An aileron servo lies inside a drone's wing, behind a window in the lower skin. This part holds the servo and the window's cover. The cover has a skid that touches the ground first.

Datum: a point on the lower skin's outside; x aft, y along the span, z into the wing, in mm.
- Window: x ±23, y -40 to 10. The skin is 0.4 thick.
- Servo: 30 x 30 x 10, filling x ±15, y -36 to -6, z 1 to 11. Lug holes at x ±18.5, y -21; the lugs are 6 wide, reach to x ±21.5 and bear on z = 4. It goes in through the window. Its arm turns about x = 7, z = 6, between y -6 and 1, and reaches out through the cover.
- Cover screws, 2.2 thread-forming, at x ±19.5, y -35.5 and 5.5.
- Spar web face at x = -39.3, with an 8 x 1 strip along its foot; rear web face at x = 43.5. Both are measured at the skin; going up, the webs lean aft by 2.7°, or 0.6 in 12.
- Height inside: 12 above the skin.
- Skid load: 18 N up and 9 N aft at x = 14, y = -5.5, 22 below the skin.
- Servo torque: 0.55 N m.
- Need: 100 a year.

The thin skin can't take the skid's load, so the frame must carry it to the two webs. Two bearers, 1.8 mm thick and 11.5 mm high, run fore and aft on either side of the servo. They end in walls that are glued to the webs, with a notch over the spar's strip.

The nearer bearer takes about 12.5 N of the upward load. With its share of the drag, the moment is about 300 N mm, so the stress is 300 / 40 = 7.5 MPa. ASA stands several times that.

A flange, 1.2 mm thick, laps the skin by 3 mm round the window and stiffens its edge. Inside it, an open pocket with 0.2 mm of play takes the servo, and runs on 11.8 mm past its face to clear the arm. Two recessed seats hold its lugs: 0.55 N m across 37 mm is 15 N on each. Four posts take the cover's screws.

So many heights in one piece call for printing. It is printed solid on its glue flange, with support under the overhangs.

CAD program (FreeCAD, mm):

```python
"""Servo frame. Its bearers take the skid's load to two end walls, which are bonded to the spar and the rear web."""

import math
import FreeCAD as App
import Part
from FreeCAD import Vector

SIDES = (1, -1)
BOND = 0.1  # glue line
PLY = 1.5
SLOT_PLAY = 0.2
SCREW_PILOT = 1.7
CHORD = 226
SKIN = 0.4
LOWER = ((CHORD, 0), (165, 1.2, 500), (24, -5.5, 120), (0, -3.3, 3), (0, 0))
INSET = SKIN + BOND
SPAR_X = 75
SPAR_Z = 9.8
SPAR_WEB = 22.4
CAP_W = 8
REAR_X = 159.25
BAY_X, BAY_W, BAY_FROM, BAY_TO = 115, 46, -40, 10  # the servo's window in the lower skin
COVER_SCREWS = tuple((x, y) for x in (-19.5, 19.5) for y in (-35.5, 5.5))
BEARER_T, BEARER_H = 1.8, 11.5  # two beams of the servo's frame reach from the spar to the rear web
WING_SERVO = (30, 10, 30)
SERVO_FACE = -6
LUG_X = 18.5


def seat(fore, aft, x, y=0):
    """A place on a straight run of a wing surface: X aft along it, Z upward."""
    slope = (aft[1] - fore[1]) / (aft[0] - fore[0])
    here = Vector(x, y, fore[1] + (x - fore[0]) * slope)
    return App.Placement(here, App.Rotation(Vector(0, 1, 0), -math.degrees(math.atan(slope))))


def block(dx, dy, dz, x, y, z):
    """A box that stands on z, centred on x and y."""
    return Part.makeBox(dx, dy, dz, Vector(x - dx / 2, y - dy / 2, z))


length, thick, tall = WING_SERVO
middle, inside = (BAY_FROM + BAY_TO) / 2, BAY_TO - BAY_FROM - 3
wing = seat(LOWER[2], LOWER[1], BAY_X).inverse()
front, rear = SPAR_X + PLY / 2 + BOND, REAR_X - PLY / 2 - BOND
bearers = [middle + side * (inside + BEARER_T) / 2 for side in SIDES]

beams = [block(CHORD, BEARER_T, BEARER_H, 0, y, INSET) for y in bearers]
walls = [block(2 * BEARER_T, inside + 2 * BEARER_T, BEARER_H, x - BAY_X, middle, INSET) for x in (front, rear)]
frame = beams[0].multiFuse(beams[1:] + walls).removeSplitter()

between = Part.makeBox(rear - front, CHORD, CHORD, Vector(front, -CHORD / 2, -CHORD / 2))
frame = frame.common(between.transformed(wing.toMatrix()))

# the lower spar cap
cap = block(CAP_W + SLOT_PLAY, CHORD, BEARER_H, SPAR_X, 0, SPAR_Z - SPAR_WEB / 2 + BOND - BEARER_H)
frame = frame.cut(cap.transformed(wing.toMatrix()))

plate = block(BAY_W + 6, BAY_TO - BAY_FROM + 6, 1.2, 0, middle, INSET)
plate = plate.makeFillet(5, [e for e in plate.Edges if e.BoundBox.ZLength > 1])

lugs = [(side * LUG_X, SERVO_FACE - tall / 2) for side in SIDES]
added = [plate, block(length + 3.2, inside, 7, 0, middle, INSET)]
added += [block(9, 10, thick, x, y, INSET) for x, y in lugs]
added += [Part.makeCylinder(3.2, 7, Vector(x, y, INSET)) for x, y in COVER_SCREWS]
frame = frame.multiFuse(added).removeSplitter()

for x, y in COVER_SCREWS:
    frame = frame.cut(Part.makeCylinder(SCREW_PILOT / 2, 8, Vector(x, y, INSET)))

frame = frame.cut(Part.makeBox(length + 0.4, tall + 12, 20, Vector(-(length + 0.4) / 2, SERVO_FACE - tall - 0.2, 0)))

for x, y in lugs:
    frame = frame.cut(block(6.8, 7, 3.5, x, y, INSET))  # seats for the lugs
    frame = frame.cut(Part.makeCylinder(SCREW_PILOT / 2, 12, Vector(x, y, INSET)))

result = frame.removeSplitter()
Part.show(result)
```
